Where the armrest prop meets the lower rail of our ride's seat frame, a cross member must join left and right.

At each side two 33.7 mm tubes already meet in one point. The rail runs level, fore and aft. The prop rises from it at 56° to the rail, leaning back, in a plane that tips outward 16°. The two meeting points are 500 mm apart, level with each other, and the cross member's axis runs through both. All joints are welded, with the other two tubes in place first.

With 1 kN on one armrest, 71 mm outside its rail, the side tries to fold outward here. The frame is indoors, in public view. We make 20 a year.

Three tubes in one point is the difficulty here, not the load. The load is 1 kN x 71 mm = 71 N m, which gives 48 MPa in a 33.7 x 2 mm tube. I use that size in 304, the same as its neighbours, so all welds are between equal tubes.

A saddle cut for the rail alone would foul the foot of the prop. Each end therefore gets two cuts of 34 mm diameter, with their axes through the same point: one along the rail, one along the prop. The other end has the same pair mirrored. The tube then slides up against both hosts, with 0.3 mm of play on the diameter. The prop ends on top of the rail, so its cut runs only upward from the meeting point; the rail's cut runs both ways. If the prop's cut ran on below, it would leave up to 9 mm between tube and rail, over more than a quarter of the way round: too wide to weld.

The ends stop 7 mm short of the meeting points, so the blank is 486 mm long. Sawing and notching are all the forming it needs; a jig holds the two sides at the right spacing for TIG welding.

The model, in CadQuery:

```python
"""Cradle rear tube. The origin is the meeting point on the rider's left; x runs to the other one, y to the rear and z down."""

import math
import cadquery as cq

TUBE_D, TUBE_WALL, NOTCH_PLAY = 33.7, 2, 0.3
PED_X = 250
CRADLE_TILT = 16
ARMREST_H = 256  # height in the side's own plane
STRUT_Y = (160, 335)
SHORT = 7  # how far from its host's axis a notched tube ends, so that the notch has no knife edge


def sin(degrees):
    return math.sin(math.radians(degrees))


def cos(degrees):
    return math.cos(math.radians(degrees))


tube = (
    cq.Workplane("YZ", origin=(SHORT, 0, 0))
    .circle(TUBE_D / 2)
    .circle(TUBE_D / 2 - TUBE_WALL)
    .extrude(2 * (PED_X - SHORT))
)

notch_r = (TUBE_D + NOTCH_PLAY) / 2
for x, out in ((0, -1), (2 * PED_X, 1)):
    strut_way = (out * ARMREST_H * sin(CRADLE_TILT), STRUT_Y[1] - STRUT_Y[0], -ARMREST_H * cos(CRADLE_TILT))
    # the prop's cut runs only upward from the meeting point, and the rail's both ways
    rail = cq.Workplane("XZ", origin=(x, 0, 0)).circle(notch_r).extrude(1.5 * TUBE_D, both=True)
    prop = cq.Workplane(cq.Plane(origin=(x, 0, 0), normal=strut_way)).circle(notch_r).extrude(3 * TUBE_D)
    tube = tube.cut(rail).cut(prop)

result = tube
```
